- What it does: passes a gear motor's torque to a rotating cap through six pins in rubber bushes.
- Torque: 8 N m at most, both ways, with frequent reversals.
- z = 0 is the motor's face.
- Shaft: 12 mm, ending at z = 25, with a 4 x 4 x 20 key from z = 4 to 24, sunk 2.5 mm.
- Motor's plate: 22 mm hole through it; outer end at z = 11.
- Cap: 50 mm pocket from z = 15, its floor at z = 26, with bushes of 6 mm bore on a 34 mm circle.
- Pins: hardened, 6 mm m6, 26 mm long. They must reach z = 43.
- The motor's bearings may not carry the screw's side loads, and the hub may not creep along the shaft.
- Quantity: 8 a year. The room is sealed and dry.

The key sets the material. It stands 1.5 mm out of the shaft over 16 mm of straight length, so 8 N m presses it with 1,333 / (1.5 × 16) = 56 MPa. Reversals would hammer aluminium there, so I use C45 steel, turned and then broached for the keyway.

A 20 mm boss passes through the plate's hole and lets the hub use the key's whole length. The disc is 46 mm across and 10 mm thick, clear of the pocket's wall by 2 mm and of its floor by 1.

Each pin is pressed 8 mm into a reamed hole and carries 8 / 0.017 / 6 = 78 N. A 3 mm hole behind it lets the air out and a drift in. One M4 set screw bears on the key, between two pins; it carries no torque and only keeps the hub in place. Blackening is enough in a dry room.

CAD program (CadQuery, mm):

```python
"""Drive hub. The motor's face, the brief's z = 0, lies at z = 201 here."""

import cadquery as cq

REAM_STOCK = 0.2  # a reamed hole is drilled so much smaller
EDGE = 0.5  # chamfer on turned ends
HUB_D, HUB_BOSS_D, HUB_BOSS, HUB_FROM, HUB_TO = 46, 20, 205, 216, 226
PIN_PCD = 34
PINS = 6
PIN_IN, PIN_SEAT, PIN_VENT = 8, 5.98, 3
SET_SCREW = 4
SHAFT_D = 12
KEY_W = 4
KEYWAY = 1.8
HUB_OUT = [(HUB_BOSS_D - 2 * EDGE, HUB_BOSS), (HUB_BOSS_D, HUB_BOSS + EDGE), (HUB_BOSS_D, HUB_FROM), (HUB_D - 2 * EDGE, HUB_FROM), (HUB_D, HUB_FROM + EDGE),
           (HUB_D, HUB_TO - EDGE), (HUB_D - 2 * EDGE, HUB_TO)]
HUB_IN = [(SHAFT_D + 2 * EDGE, HUB_BOSS), (SHAFT_D, HUB_BOSS + EDGE), (SHAFT_D, HUB_TO)]
SET_SCREW_Z = (HUB_FROM + HUB_TO) / 2


def turned(outside, inside):
    """The solid between an outside and an inside outline."""
    section = [(d / 2, z) for d, z in outside + inside[::-1]]
    return cq.Workplane("XZ").polyline(section).close().revolve(360, (0, 0), (0, 1))


def drill_point(d, depth):
    """The cone that a drill leaves at the floor of a hole."""
    return cq.Solid.makeCone(d / 2, 0, 0.3 * d, cq.Vector(0, 0, -depth), cq.Vector(0, 0, -1))


def pin_circle(body):
    """The pins' places on the top face."""
    return body.faces(">Z").workplane(origin=(0, 0, HUB_TO)).polarArray(PIN_PCD / 2, 180 / PINS, 360, PINS)


hub = turned(HUB_OUT, HUB_IN)

# DIN 6885 keyway
keyway = cq.Workplane("XY", origin=(0, 0, HUB_BOSS)).box(
    SHAFT_D / 2 + KEYWAY, KEY_W, HUB_TO - HUB_BOSS, centered=(False, True, False)
)
hub = hub.cut(keyway)

hub = pin_circle(hub).cskHole(PIN_SEAT, PIN_SEAT + 2 * EDGE, 90, depth=PIN_IN)  # reamed tight for m6 pins
point = drill_point(PIN_SEAT - REAM_STOCK, PIN_IN)
hub = pin_circle(hub).eachpoint(lambda loc: point.moved(loc), True, combine="cut")
hub = pin_circle(hub).hole(PIN_VENT)

set_screw = cq.Workplane("YZ", origin=(0, 0, SET_SCREW_Z)).circle(SET_SCREW / 2).extrude(HUB_D / 2)
hub = hub.cut(set_screw)  # tapped

result = hub
```
